In a stack of outdoor energy modules, each module passes a 750 V bus up to the next through plug-in contacts. This is the female contact for plus, minus and earth.

- **Datum:** the socket's mouth, which rests under a lip of the plastic housing. The lip has a 9 mm hole.
- **Housing:** the bore is 11.7 mm at the lip and 12.4 mm at 34 mm behind it. From 25 to 34 mm it has a hexagon pocket, 12.3 mm across flats and narrowing to 12.1 mm.
- **Pin:** 8 mm, entering up to 16 mm. A bought sprung band, 9.2 mm outside and 11.7 mm long, makes the contact.
- **Busbar:** it lies flat 63 mm behind the mouth. An M6 screw reaches up to 7.5 mm past it, and its torque may not reach the sealing.
- **Current:** 100 A steady; 10 kA in a fault, until the packs' protection opens.
- **Water:** none may pass through the contact into the chamber behind.
- **Quantity:** three a module, 12,000 a year.

The socket carries 100 A from a sprung band to a screwed busbar. It is turned from 12 mm hexagon bar in CuCr1Zr, which conducts nearly like copper but holds a thread better, and is silver plated.

The bar's own hexagon remains over the rear 37 mm. Eight millimetres of it sit in the housing's pocket and take the screw's torque. In front, the sleeve is turned to 11.5 mm to pass the tapering bore.

The band lies in a 9.2 mm recess, 12 mm deep, between the housing's lip and a 0.25 mm step. Behind the step the bore is 8.7 mm, so the pin has 0.35 mm a side and touches only the band.

The sleeve is thinnest round the band: π/4 × (11.5² − 9.2²) = 37 mm², or 2.7 A/mm² at 100 A. The 10 kA fault remains to be tested.

The M6 thread is 11 mm deep. About 24 mm of solid metal separates it from the pin's bore, so water in the mouth can't get through.

The part in build123d (millimetres):

```python
"""Stack socket."""

import math
from build123d import *

DRAFT = 1
FLIP = Rot(180, 0, 0)
PIN_SEAT = 18
SOCKET_L = 63
PIN_FLATS, SOCKET_FLATS, COLLAR = 14, 12, {"dc": 7, "pilot": 1.5}  # hexagons take the bar screws' torque
PIN_REACH = {"earth": 24, "dc": 21.5, "pilot": 18.5}  # the earth pin mates first, the signal pins last
CONTACT_L = {"earth": 35.5, "dc": 34, "pilot": 29}  # from the mouth to the end of the housing's bore; this socket takes "dc" for plus, minus and earth
CONTACTS = {"dc": (8, 12, 8.5, 5.5, 16), "earth": (6, 9.5, 7, 4.5, 14), "pilot": (3, 6, 3.5, 1.5, 8)}  # pin, body, barrel, its bore and length
SEAT = 8
SOCKET_DEEP = 25
PIN_ROOM = 0.7
BAND_L = 12
BAND_ROOM = 1.2


def lean(height, draft=DRAFT):
    return abs(height) * math.tan(math.radians(draft))


def cut(shape):
    add(shape, mode=Mode.SUBTRACT)


def post(d, z0, z1, draft=0, at=((0, 0),)):
    """Round bosses or holes that narrow by their draft from z0 to z1."""
    one = turned((0, z0), (d / 2, z0), (d / 2 - lean(z1 - z0, draft), z1), (0, z1))
    return [Pos(*place) * one for place in at]


def turned(*profile):
    with BuildPart() as part:
        with BuildSketch(Plane.XZ):
            Polygon(*profile, align=None)
        revolve()
    return part.part


def hexagon(across, high, draft=0):
    with BuildPart() as part:
        with BuildSketch():
            RegularPolygon(across / 2, 6, major_radius=False)
        extrude(amount=high, taper=draft)
    return part.part


def moved(places, shapes):
    return [place * shape for place in places for shape in shapes]


def tapped(d, depth, at=((0, 0),), z=0):
    """Blind threads, down from z, with the tap drill's run-out and point."""
    core = {4: 3.3, 6: 5}[d] / 2
    one = turned((0, z), (d / 2, z), (d / 2, z - depth), (core, z - depth), (core, z - depth - 1.6), (0, z - depth - 1.6 - 0.6 * core))
    return [Pos(*place) * one for place in at]


def socket_profile(kind, length, flats=0):
    """Radius and height along a socket, from its mouth at z = 0: sleeve, then a hexagon, or a round seat and a crimp barrel."""
    _, body, barrel, _, tail = CONTACTS[kind]
    sleeve, widest, step = body / 2 - 0.25, 0.58 * flats or body / 2, SEAT - CONTACT_L[kind]
    seat = [(sleeve - 0.2, 0), (sleeve, -0.2), (sleeve, step + 1), (widest, step), (widest, -length)]
    return seat if flats else seat + [(barrel / 2, -length), (barrel / 2, -length - tail)]


def pin_profile(kind, reach, flats=0):
    """Radius and height along a pin, from its tip at z = 0: pin, collar, seat, and behind a round collar a crimp barrel."""
    pin, body, barrel, _, tail = CONTACTS[kind]
    widest, step, end = 0.58 * flats or body / 2 + 1, -reach - COLLAR[kind], -reach - (PIN_SEAT if flats else SEAT)
    seat = [(pin / 4, 0), (pin / 2, -pin / 3), (pin / 2, -reach), (widest, -reach), (widest, step), (body / 2, step), (body / 2, end)]
    return seat if flats else seat + [(barrel / 2, end), (barrel / 2, end - tail)]


def contact(kind, shape, length, flats=0):
    """A turned contact whose far end takes a crimped wire or, from hexagon bar, an M6 screw."""
    pin, _, _, wire, tail = CONTACTS[kind]
    profile = shape(kind, length, flats)
    end = profile[-1][1]
    with BuildPart() as part:
        add(turned((0, 0), *profile, (0, end)))
        cut(moved([FLIP], tapped(6, 11, z=-end)) if flats else post(wire, end, end + tail - 2))
        if flats:
            add(hexagon(flats, end), mode=Mode.INTERSECT)
        if shape is socket_profile:  # only the sprung band touches the pin
            cut(post(pin + PIN_ROOM, 0, -SOCKET_DEEP) + post(pin + BAND_ROOM, 0, -BAND_L))
    return part.part


PROFILES = {"stack_socket": ("dc", socket_profile, SOCKET_L, SOCKET_FLATS), "stack_pin": ("dc", pin_profile, PIN_REACH["dc"], PIN_FLATS),
            "earth_pin": ("dc", pin_profile, PIN_REACH["earth"], PIN_FLATS), "signal_pin": ("pilot", pin_profile, PIN_REACH["pilot"], 0),
            **{f"{kind}_socket": (kind, socket_profile, CONTACT_L[kind], 0) for kind in CONTACTS}}

result = contact(*PROFILES['stack_socket'])
```
